Each fork of a pallet truck is a steel channel with 6 mm legs. A 20 mm pin runs across it and carries a swinging roller arm. Where the pin passes a leg, the leg is too thin and needs reinforcing on its inside. From the pin's axis, the leg's lower edge is 18 mm down and the underside of the fork's top is 50 mm up. Along each fork's inner leg runs an 8 mm square cable tube, welded on, with its underside 32 mm up. The arm's bearing flange is 12.5 mm from the leg, with a 2 mm shim in between.

One leg takes about 15.5 kN, mostly toward the fork's tip. The pin must be locked at one of the fork's two legs, yet be removable from below. A second 20 mm pin in the arm swings past, 33 mm from the first, from 104° to 51° above the tip direction. It ends 10.75 mm from the leg and must not slide out. Yearly need: 800.

On the 6 mm leg alone the pin would press with 15,500 / (20 x 6) = 129 MPa. A 10 mm plate of S355 welded inside makes the eye 16 mm long and brings that to 48 MPa. It still leaves 0.5 mm beside the shim.

The plate is laser-cut. It reaches 32 mm toward the tip, where the load pushes, and 28 mm up. That height covers at least 5 mm of the second pin's end throughout its swing, so the plate keeps that pin in without any clip. The foot stops 1 mm above the leg's edge. The top stays 4 mm below the cable tube, which is just the room for its 4 mm weld, so on that leg the plate is welded in before the tube.

A 5 mm cross hole at mid-thickness takes a spring pin that locks the main pin. The other leg's plate is the same, and its cross hole stays empty. It slants at 30°, so a punch can enter from below. The edge where it starts is cut square to it, so the drill doesn't wander. The eye is reamed together with the leg after welding.

The model, in build123d:

```python
"""Fork boss."""

import math
from functools import cache
from build123d import *

PIN = 20
SPRING_PIN = 5
ARM_EYE = 18
FORK_BOSS = 10
FORK_BOSS_PIN = -150


def polar(radius, degrees, centre=(0, 0)):
    return centre[0] + radius * math.cos(math.radians(degrees)), centre[1] + radius * math.sin(math.radians(degrees))


def track(corners, closed=False):
    """Lines through corners (x, y) or (x, y, radius), rounded where a radius is given."""
    spots, edges, ends = [Vector(*p[:2]) for p in corners], [], []
    for k, corner in enumerate(corners):
        here = spots[k]
        if len(corner) < 3 or not corner[2]:
            ends.append((here, None, here))
            continue
        back, on = (spots[k - 1] - here).normalized(), (spots[(k + 1) % len(spots)] - here).normalized()
        half = math.acos(back.dot(on)) / 2
        reach = corner[2] / math.tan(half)
        ends.append((here + back * reach, here + (back + on).normalized() * (corner[2] / math.sin(half) - corner[2]), here + on * reach))
    for k, (start, middle, end) in enumerate(ends):
        if middle is not None:
            edges.append(Edge.make_three_point_arc(start, middle, end))
        following = ends[(k + 1) % len(ends)][0]
        if (closed or k < len(ends) - 1) and (following - end).length > 1e-6:
            edges.append(Edge.make_line(end, following))
    return Wire(edges)


def turning(corners):
    """1 if the corners run anticlockwise, else -1."""
    return math.copysign(1, sum(a[0] * b[1] - a[1] * b[0] for a, b in zip(corners, [*corners[1:], corners[0]])))


def outline(corners):
    return Face(track(corners if turning(corners) > 0 else corners[::-1], closed=True))


def holes(diameter, *centres):
    """Round holes in the open sketch."""
    with Locations(*centres):
        Circle(diameter / 2, mode=Mode.SUBTRACT)


def rod(diameter, start, way, length, mode=Mode.ADD):
    """A cylinder in the open part, from start along way."""
    with Locations(Plane(start, z_dir=way)):
        Cylinder(diameter / 2, length, align=(Align.CENTER, Align.CENTER, Align.MIN), mode=mode)


def bore(diameter, start, way, depth):
    rod(diameter, start, way, depth, Mode.SUBTRACT)


@cache
def make_fork_boss():
    # Drawn about the main pin's axis, with x toward the fork's tip and y up; its rear is the end toward the tip. Doubles a fork's leg at the roller arm's pivot, and keeps the arm's second pin in; a 4 mm fillet runs along its front, top and rear, clear of the spring pin's two mouths, and then it is reamed with the leg and cross-drilled
    foot, top, rear, mouth = 1 - ARM_EYE, 28, 32, polar(ARM_EYE, FORK_BOSS_PIN)
    front = [(mouth[0] - (z - mouth[1]) * math.tan(math.radians(FORK_BOSS_PIN)), z) for z in (top, foot)]  # square to the spring pin
    with BuildPart() as boss:
        with BuildSketch():
            add(outline([(*front[0], 4), (*front[1], 6), (12, foot, 10), (rear, -5, 6), (rear, top, 4)]))
            holes(PIN, (0, 0))
        extrude(amount=FORK_BOSS)
        bore(SPRING_PIN, (*mouth, FORK_BOSS / 2), (*polar(-1, FORK_BOSS_PIN), 0), 2 * rear)
    return boss.part


result = make_fork_boss()
```
